Please design the tension member that lines the throat of a hand arbor press. At the full 9.81 kN it is pulled with about 15 kN.

Datum: the base's deck on the centre line, 97 mm behind the ram's line.

- The steel deck is flat over 112 mm of width. A 9.53 mm rib crosses beneath it, centred 2.4 mm behind the datum.
- A 9.53 mm steel upright behind the part follows its shape.
- The steel head's rear face, 65 mm wide, is 71.85 mm ahead, 152.5 to 237.5 mm up.
- A 58 mm boss runs crosswise above, its axis 73.5 mm ahead and 195 mm up. 
- A disc turns 5 mm ahead of the datum. Work 150 mm across, centred on the ram's line, reaches 125.5 mm up.

Overload may bend it, never crack it. Indoor workshop use, 1,500 a year.

To carry the pull from deck to head without a joint, this is one strip of S235, laser cut, bent once and powder coated. Mild steel yields before it cracks.

The strip is 96 x 4.76 mm, or 457 mm², so 15 kN gives about 33 MPa where it is straight. That width leaves 8 mm of flat deck on each side for the weld round the foot. The foot stands centred over the rib, which takes the pull directly.

It rises straight for 94 mm, then curves forward through 78° on an inside radius of 57 mm. At the top of the tallest work it is still 87.5 mm from the ram's line, and the work needs 75. In the curve the pull also bends the strip's sides away from the upright, so only about 36 mm of the width, or 170 mm², carries fully. If that took all 15 kN, it would see about 88 MPa along the strip and 160 MPa across it beside the upright. On the strip's throat side the first is tension and the second compression. Combined by von Mises, √(88² + 160² + 88 × 160), they make about 218 MPa, under the 235 MPa at which S235 yields. 

The last 27 mm run straight. The boss leaves only 6 mm above the end, too little for a torch. A 7 mm slot, open at that end and narrower than the upright, lets the two be welded from below.

The model, in build123d:

```python
"""Flange. The origin lies at the foot of the throat."""

from math import cos, radians, sin
from build123d import *

SHEET = 4.76
RAM = 25
RAM_X = 36
GUIDE, GUIDE_D = RAM + 0.1, RAM + 0.4  # width and depth of the ram's channel in the head
HEAD_D = 38
HEAD_X = RAM_X + GUIDE / 2 - GUIDE_D
NOSE_X = HEAD_X + HEAD_D
THROAT = 97
THROAT_X = RAM_X + THROAT
FLANGE_W, FLANGE_RISE, FLANGE_R, FLANGE_SWEEP = 96, 94, 57, 78
FLANGE_LIP = (THROAT_X - FLANGE_R * (1 - cos(radians(FLANGE_SWEEP))) - NOSE_X) / sin(radians(FLANGE_SWEEP))
LIP_SLOT = 7  # under the boss, the flange is welded to the web through this slot

with BuildPart() as flange:
    with BuildLine(Plane.XZ):
        foot = Line((0, 0), (0, FLANGE_RISE))
        bend = CenterArc((-FLANGE_R, FLANGE_RISE), FLANGE_R, 0, FLANGE_SWEEP)
        lip = Line(bend @ 1, bend @ 1 + (bend % 1) * FLANGE_LIP)
    with BuildSketch():
        Rectangle(SHEET, FLANGE_W, align=(Align.MIN, Align.CENTER))
    sweep()
    with BuildSketch(Plane(lip @ 1, x_dir=lip % 1, z_dir=bend @ 1 - bend.arc_center)):
        SlotOverall(2 * (FLANGE_LIP - SHEET), LIP_SLOT)
    extrude(amount=SHEET, mode=Mode.SUBTRACT)

result = flange.part
```
